The back of the ankle pushes against a soft roller on a leg-training machine. This is the roller's outer skin.

- It covers a foam cylinder 126 mm across and 210 mm long, whose ends are rounded to 28 mm. A 38.1 mm core tube runs through it.
- At each end, a hard disc 86 mm across is pressed into the core and can trap the skin's edge. The discs' inner faces are 212 mm apart.
- Load: about 425 N from a bare or socked ankle, rolling at each repetition.
- No staple or hard edge where the leg touches.
- Sweat and daily disinfectant; the foam must stay dry.
- It has to follow the rounded ends without loose folds.
- Two for each machine, 600 a year.

Skin contact and disinfectant call for vinyl-coated cloth, 1 mm thick, drawn over the foam as a tube and glued to it. The finished roller is 128 mm across and 212 mm long.

Flat cloth can't follow a rounded end, so the surplus has to go somewhere. I gather it in 20 even pleats at each end. From 128 mm across down to a 56 mm opening, the girth shrinks by π × 72 = 226 mm, so each pleat takes up about 11 mm.

The skin's ends turn on a 20 mm radius, tighter than the foam's 28 mm. That leaves just under 4 mm of room at the shoulder, where the pleats dip 3.5 mm.

The 56 mm opening lies under the 86 mm discs, which trap 15 mm of cloth all round. The edges are held and hidden without staples.

CAD program (FreeCAD, mm):

```python
"""Roller sleeve."""

import FreeCAD as App
import Part
from FreeCAD import Vector

ROLLER_D, ROLLER_L, ROLLER_R, PLEATS, PLEAT_R, PLEAT_DEEP = 128, 212, 20, 20, 4, 3.5
GATHER_D = 56
VINYL = 1


def bolster(skin):
    """The upholstered roller with its pleated ends, less a skin all round."""
    body = Part.makeCylinder(ROLLER_D / 2 - skin, ROLLER_L - 2 * skin, Vector(0, 0, skin))
    rims = [e for e in body.Edges if isinstance(e.Curve, Part.Circle)]
    body = body.makeFillet(ROLLER_R - skin, rims)

    pleat = Part.makeCylinder(
        PLEAT_R + skin,
        2 * ROLLER_R,
        Vector(ROLLER_R - PLEAT_DEEP + PLEAT_R, 0, -ROLLER_R),
    )
    pleats = []
    for z, tilt in ((ROLLER_R, 45), (ROLLER_L - ROLLER_R, -45)):
        tilted = pleat.rotated(Vector(0, 0, 0), Vector(0, 1, 0), tilt)
        tilted = tilted.translated(Vector(ROLLER_D / 2 - ROLLER_R, 0, z))
        for i in range(PLEATS):
            angle = 180 / PLEATS + i * 360 / PLEATS
            pleats.append(tilted.rotated(Vector(0, 0, 0), Vector(0, 0, 1), angle))
    return body.cut(pleats)


sleeve = bolster(0).cut(bolster(VINYL))
# its gathered edges lie under the end discs
sleeve = sleeve.cut(Part.makeCylinder(GATHER_D / 2, ROLLER_L))

result = sleeve
Part.show(result)
```
